In the floating cable of a pool robot, a rotary joint keeps the cable from twisting, and this is the housing of its fixed end. It holds a capsule slip ring, 22 mm across and 44 mm long, which is glued in on the axis, and lets in a cable of 13 mm at its closed end, which is sealed with potting resin. At the other end, 70 mm from the slip ring's foot, it meets a cap of 36 mm diameter with a spigot 31.1 mm across and 4 mm long, and that joint must be watertight for good. Hauling in the robot pulls with 100 N. It floats in full sun and may be dragged over paving; 20,000 a year.

The joint lies in the sun all season and is never opened, so I mould it in ASA and weld it to a cap of the same plastic.

It is a cup, 36 mm across at the rim to match the cap, with a wall of about 2.4 mm. The ring of wall at the rim has some 250 mm², so a 100 N haul puts 0.4 MPa on the weld. Inside and out it tapers toward the closed end, so both mould halves draw along the axis.

A neck 10 mm long guides the 13 mm cable and gives the resin length to hold on. A bore of the cable's own 13 mm at the mouth would narrow to 12.7 mm inside with its draft, so the cable would jam and no resin would get in beside it. So the bore is 14.3 mm at the mouth and 14 mm inside, which leaves at least 0.5 mm all round for the resin and a neck wall of 1.85 mm at the mouth. Tape closes the mouth while the resin sets. Four ribs centre the slip ring: their seat narrows from 22.5 to 22.1 mm, with a lead-in, and steps stop it at its foot. Between the ribs there is room for wires. The ribs are 1.4 mm thick at the foot; as thick as the wall, at 2.4 mm, they would leave sink marks outside. The outer shoulder is rounded by 3 mm, so that it doesn't catch on the pool's edge.

The part in OpenSCAD (millimetres):

```openscad
// Swivel body. Its axis is z: the cable's neck lies below z = 0, the slip ring's foot at z = 8 and the rim at z = 78.

$fn = 96;

CABLE_D = 13;
RESIN_GAP = 0.5;  // all round the cable, where the neck's bore is narrowest
SWIVEL_D = 36;
SWIVEL_RIM = 78;
SLIP_D = 22;
SLIP_Z = 8;

eps = 0.01;
r = SWIVEL_D / 2;
bore = CABLE_D / 2 + RESIN_GAP;

function unit(v) = v / norm(v);

// The points of an arc that rounds the corner b between a and c
function bend(a, b, c, radius, steps = 16) =
    let (
        come = unit(b - a),
        go = unit(c - b),
        turn = atan2(cross(come, go), come * go),
        hand = sign(turn),
        centre = b - come * radius * tan(abs(turn) / 2) + hand * radius * [-come[1], come[0]],
        start = atan2(-hand * come[0], hand * come[1])
    )
    [for (k = [0 : steps])
        centre + radius * [cos(start + turn * k / steps), sin(start + turn * k / steps)]];

// A block from x0 to x1 and z0 to z1, growing smaller upward by the draft on all sides
module rib(x0, x1, thickness, z0, z1, draft) {
    length = x1 - x0;
    loss = 2 * (z1 - z0) * tan(draft);
    translate([(x0 + x1) / 2, 0, z0])
        linear_extrude(height = z1 - z0, scale = [1 - loss / length, 1 - loss / thickness])
            square([length, thickness], center = true);
}

// A round hole, d across at its mouth z0, growing smaller down to z1; lead chamfers the mouth
module post(z0, z1, d, draft, lead) {
    rotate_extrude()
        polygon([
            [0, z1],
            [d / 2 - (z0 - z1) * tan(draft), z1],
            [d / 2, z0 - lead],
            [d / 2 + lead, z0],
            [d / 2 + lead, z0 + eps],
            [0, z0 + eps]
        ]);
}

module shell() {
    neck = [9.3, 0];
    foot = [r - 0.8, 2];
    rim_outside = [r, SWIVEL_RIM];
    rim_inside = [r - 2.4, SWIVEL_RIM];
    floor_edge = [r - 3.2, 4.5];
    bore_top = [bore, 2.5];

    rotate_extrude()
        polygon(concat(
            [[bore + 0.15, -10], [9, -10], neck],
            bend(neck, foot, rim_outside, 3),
            [rim_outside, rim_inside],
            bend(rim_inside, floor_edge, bore_top, 1),
            [bore_top]
        ));
}

union() {
    shell();
    // The ribs are thinner than the wall, against sink marks, and start inside the floor
    difference() {
        for (k = [0 : 3])
            rotate([0, 0, 90 * k])
                rib(SLIP_D / 2 - 2.5, r - 2, 1.4, 2.5, 30, 0.5);
        post(30, SLIP_Z, SLIP_D + 0.52, 0.55, 0.8);
    }
}
```
